The back of the hand carries the front of a rigid exoskeleton shell, and needs something soft under it. When the fingers close, the cords press the shell down here, hardest at the front edge.

Datum: wrist centre, X toward the elbow, Y toward the thumb, Z out of the back. The shell's inside crowns at Z 25 at X -66 and at Z 28 at X -4. The skin lies about 2 mm below it at the crown; toward the sides the gap widens, near the window to about 4 mm at Y -39 and at Y 31. A window in the shell ends in a rear edge that runs from X -56 at Y -31, through X -57 at Y 8, to X -65 at Y 50. Its corner on the little-finger side is rounded to a radius of 16 mm. The thumb leaves the hand on the +Y side. Sweat and daily wear are to be expected. Fifty a year, each shaped to its wearer.

With about 2 mm between shell and skin at the crown, a 2 mm foam fills the gap there without lifting the shell. Toward the liner's sides the gap widens to about 4 mm, and the foam stays about 2 mm clear of the skin. It is cut flat with an adhesive back and pressed in from below.

The shell curves across the hand and a little along it. The liner lies on straight lines from front to rear, so flat foam takes the shape without folds.

It covers the back from 64° round on the little-finger side to 27° on the thumb's side, and ends 2 mm ahead of the wrist centre.

The front edge follows the window's, but stands about 2 mm out into the opening. The shell presses hardest there, and the skin then meets foam and not a plastic edge. On the thumb's side the foam stops near Y 31 and the window's edge runs on bare, but there it stands about 4 mm or more above the skin, so that even foam pressed flat keeps it off.

The window's rounded corner on the little-finger side is a weak spot. From about Y -22 its edge swings forward of the foam and is bare, only about 2.5 mm above the skin, and foam pressed flat would leave it hardly half a millimetre clear. The foam must run forward under this corner as far as X -66, where its straight lines begin, and stand 2 mm out into the opening there too.

The model, in CadQuery:

```python
"""Hand liner."""

import math
import cadquery as cq

WALL = 4
SHELL_ROWS = [
    (-150, -44.5, 56.5, -30, 25, 6, -8, 2.8),
    (-121, -45.5, 56.5, -30, 27, 6, -8, 2.8),
    (-102, -49.5, 57, -30, 32, 6, -6, 2.9),
    (-82, -48.5, 57, -32, 30, 6, -6, 2.6),
    (-66, -47, 62, -36, 29, 6, -8, 2.4),
    (-49, -45, 71, -38, 30, 5, -11, 2.3),
    (-34, -43, 66, -37, 30.5, 3, -10, 2.2),
    (-19, -41, 53.5, -34, 31.5, 2, -7, 2.1),
    (-4, -39, 39, -31, 32, 0, -1, 2),
    (8, -39, 38.5, -32, 33, 0, 0, 2),
    (20, -41, 40.5, -32.5, 34.5, 0, 0, 2),
    (116, -57, 56, -38, 46.5, 0, 0, 2),
]
LINER_T = 2
HAND_LINER_X, HAND_LINER_ANGLES = (-66, -2), (-64, 27)
HAND_LINER_EDGE = [(-80, -50, 0), (-57.5, -50, 0), (-59.5, 8, 100), (-66.5, 46, 0), (-80, 46, 0)]


def between(rows, x):
    """The row at x, on smooth curves through the given rows."""
    k = max(0, min(sum(r[0] <= x for r in rows) - 1, len(rows) - 2))
    rate = lambda i: [(b - a) / (rows[i + 1][0] - rows[i][0]) for a, b in zip(rows[i], rows[i + 1])]
    slope = lambda i: [2 * p * q / (p + q) if p * q > 0 else 0 for p, q in zip(rate(max(i - 1, 0)), rate(min(i, len(rows) - 2)))]
    h = rows[k + 1][0] - rows[k][0]
    t = (x - rows[k][0]) / h
    return [(1 + 2 * t) * (1 - t) ** 2 * a + t * (1 - t) ** 2 * h * p + t * t * (3 - 2 * t) * b + t * t * (t - 1) * h * q
            for a, b, p, q in zip(rows[k], rows[k + 1], slope(k), slope(k + 1))]


def on_rows(rows, x, angle):
    _, y0, y1, z0, z1, crown, side, n = between(rows, x)
    s, c = math.sin(math.radians(angle)), math.cos(math.radians(angle))
    k, mid = (abs(s) ** n + abs(c) ** n) ** (-1 / n), side * (1 + s) / 2
    return cq.Vector(x, crown + k * s * (y1 - crown if s > 0 else crown - y0), mid + k * c * (z1 - mid if c > 0 else mid - z0))


def outward(x, angle, rows=SHELL_ROWS):
    along = on_rows(rows, x + 0.5, angle) - on_rows(rows, x - 0.5, angle)
    return along.cross(on_rows(rows, x, angle + 1) - on_rows(rows, x, angle - 1)).normalized()


def spot(x, angle, inset=0, rows=SHELL_ROWS):
    """The point at x, so many degrees round from the back toward the thumb, and inset under the outer face."""
    n = outward(x, angle, rows)
    return on_rows(rows, x, angle) - cq.Vector(0, n.y, n.z) * (inset / (1 - n.x ** 2))


def steps(a, b, count):
    return [a + (b - a) * k / count for k in range(count + 1)]


def first_where(passed, low, high):
    for _ in range(24):
        low, high = (low, (low + high) / 2) if passed((low + high) / 2) else ((low + high) / 2, high)
    return low


def lofted(ribs):
    ribs = sorted(ribs, key=lambda rib: -rib[0].x)
    curves = [cq.Edge.makeSpline(list(rib), parameters=list(range(len(rib)))) for rib in ribs]
    return cq.Face.makeRuledSurface(*curves)


def ruling(xs, angle, inset=WALL):
    """A straight line along the inside of the shell, between points where two sections run alike: flat foam lies on such lines."""
    run = lambda x, a: spot(x, a + 0.5, inset) - spot(x, a - 0.5, inset)
    first = run(xs[0], angle)
    return spot(xs[0], angle, inset), spot(xs[1], first_where(lambda a: run(xs[1], a).cross(first).x > 0, angle - 45, angle + 45), inset)


def prism(corners, length):
    cutter = cq.Workplane("XY").polyline([c[:2] for c in corners]).close().extrude(length)
    for u, v, radius in corners:
        if radius:
            cutter = cutter.edges(cq.selectors.NearestToPointSelector((u, v, length / 2))).fillet(radius)
    return cutter.val()


def trimmed(face, cutter):
    return max(face.cut(cutter).Faces(), key=lambda f: f.Area())


def hand_liner_face():
    return trimmed(
        lofted(zip(*[ruling(HAND_LINER_X, angle) for angle in steps(*HAND_LINER_ANGLES, 12)])),
        prism(HAND_LINER_EDGE, 40))


liner = hand_liner_face().thicken(-LINER_T)

result = cq.Workplane(obj=liner)
```
